This part closes the valve chamber in a suction cup's metal spigot, carries the loose valve disc and keeps grit from the disc's 0.7 mm orifice. Counted up from the spigot's lower end, the chamber is 12 mm in diameter up to a flat seat at 10.5 mm, with a 0.5 mm chamfer at its mouth and a 13.1 mm groove from 1.2 to 2.7 mm. The disc, 9 mm across and 1 mm thick, must lie centred, drop 0.8 mm from the seat and let air pass round its rim; release air must also flush the orifice. At least 12 mm² must stay open for air. A 1 bar pulse pushes the part out with 11 N, but users must be able to remove it for cleaning with small pliers. The work comes within about 2 mm of the spigot's end, and 5,000 are needed a year.

Snapping in, coming out again and straining air suit one springy moulding, so it is injection moulded in acetal.

The body is a closed thimble, 11.2 mm across at the foot. Air must pass round its deck, through a gap of about 0.5 mm and at most 0.6 mm, finer than the orifice. Some 15 mm² stay open.

Four ribs, 11.9 mm across, keep the gap even. They run on as posts that centre the disc with 0.2 mm of play a side, and turn inward as rests at 8.7 mm. The rests leave the middle 3 mm clear for flushing.

Slots free two legs, 4.4 mm wide and 7.8 mm long. Their barbs span 12.8 mm and catch 0.4 mm deep in the groove. Snapping in strains the legs by about 4 percent; 11 N on the four catching faces gives about 6 MPa.

The legs' tails stand 1.2 mm out of the spigot, short of the work, with small lips for the pliers.

The model, in build123d:

```python
"""Valve cage.

The part's heights count up from its foot, 1.2 mm below the spigot's lower end.
SEAT_Z, SNAP_Z, DISC_Z and CAGE_Z count from the spigot's upper end, 11.5 mm above its lower one.
"""

from math import radians, tan
from build123d import *

DRAFT = 0.5  # of the moulded plastics
SPIGOT_L = 11.5
CHAMBER_D, CHAMBER_H = 12, 10.5
SNAP_LAND = 1.2
SEAT_Z = CHAMBER_H - SPIGOT_L
SNAP_Z = SNAP_LAND - SPIGOT_L
DISC_D, DISC_T = 9, 1
VALVE_LIFT = 0.8
DISC_Z = SEAT_Z - VALVE_LIFT - DISC_T
STRAINER_GAP = 0.4  # with draft and play 0.6 at most: finer than the orifice, with forty times its area
CAGE_H, CAGE_WALL, DECK_ROOT = 9.1, 0.9, 0.3
RIBS, RIB_W, RIB_TURN, RIB_PLAY = 4, 1.2, 45, 0.1  # they keep the gap even, and run on as rests and posts
FLUSH_D = 3  # the rests leave the middle open, so that each blow-off flushes the orifice
POST_PLAY = 0.2  # the posts stop the cage on the floor of the chamber
GUIDE_PLAY, GUIDE_LEAD, GUIDE_LEAD_H = 0.4, 0.2, 0.3  # the posts centre the disc
LEGS, LEG_W, LEG_L, SLOT_W = 2, 4.4, 7.8, 1
BARB_D, BARB_W, BARB_LAND, BARB_H = 12.8, 1.2, 0.3, 1.6
TAIL_OUT = 1.2  # the legs' tails stand out of the spigot: pinched together, they free the cage for cleaning
GRIP_D, GRIP_W, GRIP_H = 12.4, 1.6, 0.8  # a lip on each tail to pull it by
CAGE_R = CHAMBER_D / 2 - STRAINER_GAP
CAGE_Z = -SPIGOT_L - TAIL_OUT
DECK_Z = CAGE_H - CAGE_WALL
TAIL = SNAP_Z - CAGE_Z  # the barbs' catching faces, above the cage's foot
REST_H = DISC_Z - CAGE_Z  # the disc's rest, above the cage's foot


def corners(section, *points):
    """The vertices of a section that lie at the given (radius, height) points."""
    return [v for v in section.vertices() if any(abs(v.X - r) + abs(v.Y - z) < 1e-4 for r, z in points)]


def lean(height):
    """How far a drafted wall of this height leans in."""
    return height * tan(radians(DRAFT))


def cage_ribs():
    """Each rib runs up the skirt, ends in a post beside the disc, and turns in over the deck as a rest."""
    rib_r, guide_r, top = (CHAMBER_D - RIB_PLAY) / 2, (DISC_D + GUIDE_PLAY) / 2, SEAT_Z - CAGE_Z - POST_PLAY
    root_r, root_z = CAGE_R - CAGE_WALL / 2, CAGE_H - CAGE_WALL / 2
    nose, rest_corner = (rib_r - lean(top), top), (guide_r, REST_H)
    post = [nose, (guide_r + GUIDE_LEAD, top), (guide_r, top - GUIDE_LEAD_H)]
    rest = [rest_corner, (FLUSH_D / 2 + lean(REST_H - root_z), REST_H), (FLUSH_D / 2, root_z)]
    with BuildPart() as ribs:
        with BuildSketch(Plane.XZ) as section:
            Polygon((root_r, 0), (rib_r, 0), *post, *rest, (root_r, root_z), align=None)
            chamfer(corners(section, nose), GUIDE_LEAD_H)
            fillet(corners(section, rest_corner), GUIDE_PLAY / 4)
        revolve(axis=Axis.Z)
        with BuildSketch():
            with PolarLocations(CHAMBER_D / 2, RIBS, RIB_TURN):
                Rectangle(CHAMBER_D, RIB_W)
        extrude(amount=top, taper=DRAFT, mode=Mode.INTERSECT)
    return ribs.part


def cage_hooks():
    """What the leg on +x carries: a barb at each edge, with a square catching face, and between them the lip on its tail."""
    root_r, tail_w = CAGE_R - CAGE_WALL / 2, LEG_W - 2 * lean(LEG_L)
    with BuildPart() as barbs:
        with BuildSketch(Plane.XZ):
            tip = [(BARB_D / 2, TAIL), (BARB_D / 2, TAIL + BARB_LAND)]
            Polygon((root_r, TAIL), *tip, (CAGE_R - lean(CAGE_H), TAIL + BARB_H), (root_r, TAIL + BARB_H), align=None)
        revolve(axis=Axis.Z)
        with BuildSketch():
            with Locations((CAGE_R, 0)), GridLocations(0, tail_w - BARB_W, 1, 2):
                Rectangle(CAGE_R, BARB_W)
        extrude(amount=LEG_L, mode=Mode.INTERSECT)
    with BuildPart() as hooks:
        with BuildSketch():
            with Locations((root_r, 0)):
                Rectangle(GRIP_D / 2 - root_r, GRIP_W, align=(Align.MIN, Align.CENTER))
        extrude(amount=GRIP_H, taper=DRAFT)
        add(barbs.part)
    return hooks.part


inner_r = CAGE_R - CAGE_WALL
deck_corner = (inner_r - lean(DECK_Z), DECK_Z)
ribs, hooks = cage_ribs(), cage_hooks()
with BuildPart() as cage:
    with BuildSketch(Plane.XZ) as section:
        Polygon((0, DECK_Z), deck_corner, (inner_r, 0), (CAGE_R, 0), (CAGE_R - lean(CAGE_H), CAGE_H), (0, CAGE_H), align=None)
        fillet(corners(section, deck_corner), DECK_ROOT)
    revolve(axis=Axis.Z)
    add(ribs)
    # Slots free the spring legs from the skirt and feed the strainer gap; they end below the deck
    with BuildSketch(Plane.YZ) as slots:
        with GridLocations(LEG_W + SLOT_W, 0, 2, 1):
            Trapezoid(SLOT_W + 2 * lean(LEG_L), LEG_L, 90 - DRAFT, align=(Align.CENTER, Align.MIN))
        fillet(slots.vertices().group_by(Axis.Y)[-1], 0.4 * SLOT_W)
    extrude(amount=CHAMBER_D, both=True, mode=Mode.SUBTRACT)
    with PolarLocations(0, LEGS):
        add(hooks)

result = cage.part
```
